- Main body of a router spindle: holds the motor's cooling sleeve, hangs on the slide. 300 a year.
- Datum: rear face, shaft axis; x toward slide, z up.
- Slide: M8 at y 42.5, 142.5, 242.5, z ±66; Ø8 dowels at y 42.5, 242.5. Blocks behind, 168×172, stay clear.
- Sleeve Ø135.92, y 46 to 278.7, from the front on O-rings; M5 from below at y 53 holds it against 16.7 Nm and earths the 520 V stator.
- Water, 3 bar: rear face x −60.7, z ±44.1, to y 87.5 (upper) and 234.5; leaks drain at y 66.5, 258.5.
- Sealing air through at x −75.
- Rear block: spigot Ø125.99×6, M6 on a 146 square, pin Ø5 at x 75.
- Front head, y 285: spigot Ø135.99×6, eight M6 on Ø150 from 22.5°.
- Flush top cover, x −54 to 39, to y 62, 3.5 with gasket; M3 at x −49.5, 34.5, y 54.5; thermistor leads beneath.
- Side load 1,000 N at y 378; wood dust.
- Lifting eyes M10 at y 95: x 55 on top, x −55 below; the spindle weighs 50 kg.

One body has to seal a water-cooled sleeve, line up two bearing parts and bolt to a slide. I mill it from sawn aluminium 6061-T6 and anodise it. At 300 a year this saves a casting pattern, and its 4.1 litres weigh 11 kg, against 29 kg in iron. The anodising leaves the joint faces and threads bare, and at the sleeve's M5 screw the head's seat and the bore round the hole, so that the screws earth housing and stator through the rear block.

The section matches the blocks behind, but the slide face stands 1 mm proud, so only the housing bears. A side load along the slide puts 1,000 × 335.5 / 200 = 1.7 kN on the front dowel, or 21 MPa in its 10 mm deep hole.

The Ø136 bore ends at y 46 in a Ø126 neck. The step stops the sleeve, and the neck takes the rear spigot. Round the water and drain holes the bore is relieved to Ø138, so the O-rings slide past without touching an edge. Water and air run in 6 mm drillings beside the bore. A recess and a duct on top take the cover and the thermistor leads.

CAD program (build123d, mm):

```python
"""Motor housing. The part's y counts from its rear face; COVER_Y, COVER_SCREWS, WELL_Y, BLOCK_Y and HOUSING_Y count from the back of the spindle's rear plate, 138 mm behind it."""

from math import cos, radians, sin
from typing import NamedTuple
from build123d import *

REAR, FRONT, UP, DOWN, LEFT, RIGHT = (0, -1, 0), (0, 1, 0), (0, 0, 1), (0, 0, -1), (-1, 0, 0), (1, 0, 0)
PITCH = {2.5: 0.45, 3: 0.5, 4: 0.7, 5: 0.8, 6: 1, 8: 1.25, 10: 1.5}


class Holes(NamedTuple):
    """Like holes, drilled into a face that looks toward `out`."""
    name: str
    out: tuple
    mouths: list
    d: float
    depth: float
    thread: tuple = None  # diameter, pitch, depth
    seat: tuple = None  # counterbore: diameter, depth
    sink: float = None  # diameter of a 90 degree countersink
    fit: bool = False  # reamed


class Groove(NamedTuple):
    y: float
    width: float
    mouth: float
    root: float

    @property
    def middle(self):
        return self.y + self.width / 2


def tapped(name, out, mouths, d, depth):
    return Holes(name, out, mouths, round(d - PITCH[d], 1), depth + 3 * PITCH[d], (d, PITCH[d], depth))


def polar(r, *angles):
    return [(r * cos(radians(a)), r * sin(radians(a))) for a in angles]


def circle(r, count, start=0):
    return polar(r, *(start + k * 360 / count for k in range(count)))


def square(side, x=0, z=0):
    return [(x + i * side / 2, z + k * side / 2) for i in (-1, 1) for k in (-1, 1)]


def on(y, places):
    return [(x, y, z) for x, z in places]


WIDTH, HEIGHT, CORNER = 168, 172, 8
SIDE, TOP = WIDTH / 2, HEIGHT / 2
SECTION = [(SIDE, -TOP), (SIDE, TOP), (CORNER - SIDE, TOP), (-SIDE, TOP - CORNER), (-SIDE, CORNER - TOP), (CORNER - SIDE, -TOP)]
PLATE_L, CYLINDER_L, BLOCK_L = 18, 58, 62
HOUSING_L = 285
FLANK, FLANK_Z = SIDE + 1, 78  # the mounting face stands proud, so that only the housing bears on the slide
HOUSING_SECTION = [SECTION[0], (SIDE, -FLANK_Z), (FLANK, -FLANK_Z), (FLANK, FLANK_Z), (SIDE, FLANK_Z), *SECTION[1:]]
CYLINDER_Y = PLATE_L
BLOCK_Y = CYLINDER_Y + CYLINDER_L
HOUSING_Y = BLOCK_Y + BLOCK_L
SERVICE_R = 75  # passages, pin and head screws lie on one circle
RETURN_PORT, WATER_OUT, SEAL_AIR, WATER_IN = polar(SERVICE_R, 90, 144, 180, 216)
PASSAGE_D = 6
PASSAGE_SEAT = (10, 1.2)
DOWELS = polar(SERVICE_R, 0, 270)  # a diamond pin and a round one; at the housing the spigot stands for the round one
BLOCK_SCREWS = square(146)
COVER_X, COVER_W, COVER_Y, COVER_T = -7.5, 93, 90, 2.5
COVER_L = 110
COVER_SCREWS = [(COVER_X + side * 42, COVER_Y + y) for y in (7.5, 36.5, COVER_L - 7.5) for side in (-1, 1)]
RECESS_DEPTH = COVER_T + 1
COVER_Z = TOP - RECESS_DEPTH
JACKET_D, JACKET_START, HOUSING_NECK = 136, 46, 126
CHANNELS = [Groove(34 + 21 * k, 15, JACKET_D, 128) for k in range(8)]
JACKET_GROOVES = [Groove(y, 4, JACKET_D, 131.2) for y in (12, 25, 204, 217)]
JACKET_HOLES = [Holes("locating screw", DOWN, [(0, 7, -JACKET_D / 2)], 4.2, 10, (5, 0.8, 10))]  # the screw clamps bare metal to bare metal: it takes the torque and earths the stator
WATER_Y = {WATER_IN: JACKET_START + CHANNELS[-1].middle, WATER_OUT: JACKET_START + CHANNELS[0].middle}
WEEP_Y = [JACKET_START + (a.middle + b.middle) / 2 for a, b in (JACKET_GROOVES[:2], JACKET_GROOVES[2:])]  # a leak past the first seal drains outside
SEAL_RELIEFS = [[(JACKET_D, y - half - 2.5), (JACKET_D + 2, y - half), (JACKET_D + 2, y + half), (JACKET_D, y + half + 2.5)]  # the seals slide past the holes without touching their edges
                for places, half in [(WATER_Y.values(), 4), (WEEP_Y, 1.75)] for y in places]
MOUNTING_Y, LIFTING_X, LIFTING_Y = [HOUSING_L / 2 + k * 100 for k in (-1, 0, 1)], 55, 95
HEAD_SCREWS = circle(SERVICE_R, 8, 22.5)
DUCT_X, DUCT_W, DUCT_Z, DUCT_END = 15, 10, 74, 28  # way of the thermistor leads
HOUSING_BORE = [(HOUSING_NECK + 1, 0), (HOUSING_NECK, 0.5), (HOUSING_NECK, JACKET_START), (JACKET_D, JACKET_START), (JACKET_D, HOUSING_L - 2), (JACKET_D + 1.5, HOUSING_L)]
DEEP_HOLES = [*[Holes("water", REAR, on(0, [place]), PASSAGE_D, y, seat=PASSAGE_SEAT) for place, y in WATER_Y.items()],
              *[Holes("sealing air", out, on(y, [SEAL_AIR]), PASSAGE_D, HOUSING_L / 2 + 2, seat=PASSAGE_SEAT) for out, y in [(REAR, 0), (FRONT, HOUSING_L)]]]
HOUSING_HOLES = [
    tapped("block screws", REAR, on(0, BLOCK_SCREWS), 6, 17),
    Holes("dowel", REAR, on(0, DOWELS[:1]), 5, 6.5, fit=True),
    tapped("head screws", FRONT, on(HOUSING_L, HEAD_SCREWS), 6, 18),
    Holes("water cross passages", LEFT, [(-SIDE, y, z) for (x, z), y in WATER_Y.items()], 6.8, 36, (8, 1.25, 10)),
    Holes("locating screw", DOWN, [(0, JACKET_START + JACKET_HOLES[0].mouths[0][1], -TOP)], 5.5, 19, seat=(10, 6)),
    Holes("weep holes", DOWN, [(0, y, -TOP) for y in WEEP_Y], 3, 18),
    *[tapped("lifting eye", (0, 0, side), [(side * LIFTING_X, LIFTING_Y, side * TOP)], 10, 20) for side in (1, -1)],
    tapped("cover screws", UP, [(x, y - HOUSING_Y, COVER_Z) for x, y in COVER_SCREWS[4:]], 3, 8),
    Holes("thermistor leads", UP, [(DUCT_X, DUCT_END, DUCT_Z)], 8, 15),
    tapped("mounting face", RIGHT, [(FLANK, y, z) for y in MOUNTING_Y for z in (-66, 66)], 8, 18),
    Holes("mounting dowels", RIGHT, [(FLANK, y, 0) for y in MOUNTING_Y[::2]], 8, 10, fit=True)]
WELL_Y = (94, 134)


def rear_face(y=0):
    """A plane across the axis that is drawn on in x and z; it looks to the rear."""
    return Plane.XZ.offset(-y)


def turn(outside, bore, mode=Mode.ADD):
    if not isinstance(bore, list):
        bore = [(bore, outside[0][1]), (bore, outside[-1][1])]
    with BuildSketch() as section:
        Polygon(*[(d / 2, y) for d, y in outside + bore[::-1]], align=None)
    revolve(section.sketch, Axis.Y, mode=mode)


def bore_out(profile):
    turn(profile, 0, Mode.SUBTRACT)


def drill(*groups):
    for h in groups:
        with Locations(*[Plane(mouth, z_dir=h.out) for mouth in h.mouths]):
            for d, *_, depth in filter(None, [(h.d, h.depth), h.thread, h.seat]):
                Cylinder(d / 2, depth, align=(Align.CENTER, Align.CENTER, Align.MAX), mode=Mode.SUBTRACT)
            if h.sink:
                Cone(0, h.sink / 2, h.sink / 2, align=(Align.CENTER, Align.CENTER, Align.MAX), mode=Mode.SUBTRACT)


def pocket(plane, outline, depth):
    extrude(plane * outline, depth, dir=-plane.z_dir, mode=Mode.SUBTRACT)


def rounded(corners):
    with BuildSketch() as outline:
        Polygon(*[corner[:2] for corner in corners], align=None)
        for x, y, radius in corners:
            if radius:
                fillet(outline.vertices().sort_by_distance((x, y, 0))[0], radius)
    return outline.sketch


def panel(x, y, w, length, radius):
    return rounded([(x + i * w / 2, y + k * length, radius) for i, k in [(-1, 0), (1, 0), (1, 1), (-1, 1)]])


def slot(start, end, width):
    with BuildSketch() as outline:
        SlotCenterPoint((Vector(start) + Vector(end)) / 2, end, width)
    return outline.sketch


def block_section(corners=SECTION):
    with BuildSketch(rear_face()) as section:
        Polygon(*corners, align=None)
    return section.sketch


def block(length, corners=SECTION):
    extrude(block_section(corners), length, dir=FRONT)


def cover_recess(start, end=None):
    """The cover's recess in a block whose rear face stands at `start`. Here it runs out of the rear face, and `end` is not used."""
    near = max(COVER_Y - 0.25 - start, -8)
    return panel(COVER_X, near, COVER_W + 0.5, (end or COVER_Y + COVER_L + 0.25 - start) - near, 3.25)


def duct(start, end=DUCT_END):
    return slot((DUCT_X, max(WELL_Y[1] - DUCT_W / 2 - start, -1)), (DUCT_X, end), DUCT_W)


with BuildPart() as piece:
    block(HOUSING_L, HOUSING_SECTION)
    for profile in [HOUSING_BORE, *SEAL_RELIEFS]:
        bore_out(profile)
    pocket(Plane.XY.offset(TOP), cover_recess(HOUSING_Y), RECESS_DEPTH)
    pocket(Plane.XY.offset(TOP), duct(HOUSING_Y), TOP - DUCT_Z)
    drill(*DEEP_HOLES, *HOUSING_HOLES)

result = piece.part
```
